This is the bottom member of a long, windowed machine guard. The guard is built flat on the floor and then screwed to the machine's steel posts. Positions run along the member from its front end.

- Ends: 35 mm corner cubes, 2452 mm apart, each with a ribbed peg 8 mm in diameter and 17 mm long pointing into this member.
- Two uprights, 35 mm square, stand on it at 846 and 1709.5 mm. Each has an M6 thread in its lower end.
- Steel posts behind have M6 threads at 21 and 1671 mm, at mid-height of the member.
- Windows 4 mm thick stand in it, 8 mm deep.
- A person may lean on it with 500 N. The frame holds it at the posts and the first upright. The rear cube carries an upright too, which is screwed to a fence post, first at 247.5 mm above the member's middle.
- 30 a year; other sites need other lengths.

Other sites want other lengths, so everything that repeats belongs in the section, and only the length and holes change. An extruded 6063 bar does that: 35 mm square to match the cubes, with an 8 mm deep window slot and a core hole running full length.

The bar is sawn to 2452 mm. The core is opened to 8 mm at both ends, 18 mm deep, so the ribbed pegs press in and bottom clear.

Two 6.6 mm holes at 846 and 1709.5 mm run up through the bar for the screws into the uprights. Two more, at 21 and 1671 mm, run front to back for the posts. The first stands just beyond the peg's tip.

The longest free length is 825 mm. A 500 N push at its middle gives 103 Nm, or 38 MPa on the hollow section, far below what 6063-T6 takes.

CAD program (FreeCAD, mm):

```python
"""Right guard long rail. It is drawn upright, with its front end at z = 0; in the guard it lies, with x vertical and y from the outside toward the posts."""

import FreeCAD as App
import Part
from FreeCAD import Vector


def grid(us, vs):
    return [(u, v) for u in us for v in vs]


def pair(half, middle=0):
    return (middle - half, middle + half)


CLEAR = {4: 4.5, 5: 5.5, 6: 6.6, 8: 9, 10: 11, 12: 13}  # ISO 273
CELL_D = 1840
BAR, PANE_T, PANE_SLOT = 35, 4, 8
PEG_D, PEG_L = 8, 17
FENCE_Y = 2600  # the outside of the low rear guard, from the front of the machine. ISO 13857 table 2: it stands 800 from the end of the bridge, the machine's moving beam
RIGHT_GUARD_YS = (BAR + 4, FENCE_Y - BAR - 4)
POST = 120
POST_AT = BAR + POST / 2
SPAN = CELL_D - 2 * POST_AT


def block(width, depth, height, u, v):
    """An upright block, centred on (u, v)."""
    return Part.makeBox(width, depth, height, Vector(u - width / 2, v - depth / 2, 0))


def holes(d, axis, zs):
    """Holes across the whole bar."""
    return [Part.makeCylinder(d / 2, BAR, axis * (-BAR / 2) + Vector(0, 0, z), axis) for z in zs]


def blind(d, face, into, depth):
    """A drilled hole that ends in the drill's point."""
    drilled = Part.makeCylinder(d / 2, depth, Vector(0, 0, face), into)
    tip = Part.makeCone(d / 2, 0, 0.3 * d, Vector(0, 0, face) + into * depth, into)
    return drilled.fuse(tip)


# It runs on past the frame, at its full height, to the rear guard.
side_width = CELL_D - 2 * RIGHT_GUARD_YS[0]
width = RIGHT_GUARD_YS[1] - RIGHT_GUARD_YS[0]
middle = side_width / 2
uprights = [middle, side_width - BAR / 2]

length = width - 2 * BAR
joints = [x - BAR for x in uprights]
screws = [u - BAR for u in pair(SPAN / 2, middle)]

part = block(BAR, BAR, length, 0, 0)
part = part.makeFillet(1.5, [e for e in part.Edges if e.Length > BAR + 1])

cuts = [block(8, 10, length, u, v) for u, v in grid([0], pair(11))]
cuts += [block(10.5, 11.5, length, u, v) for u, v in grid(pair(10.75), pair(10.25))]
cuts += [block(PANE_SLOT, PANE_T + 0.4, length, u, v) for u, v in grid(pair((BAR - PANE_SLOT) / 2), [0])]
cuts.append(Part.makeCylinder(2.5, length))
part = part.cut(cuts)

for face, into in ((0, Vector(0, 0, 1)), (length, Vector(0, 0, -1))):
    part = part.cut(blind(PEG_D, face, into, PEG_L + 1))
part = part.cut(holes(CLEAR[6], Vector(1, 0, 0), joints))
part = part.cut(holes(CLEAR[6], Vector(0, 1, 0), screws))

result = part.removeSplitter()
Part.show(result)
```
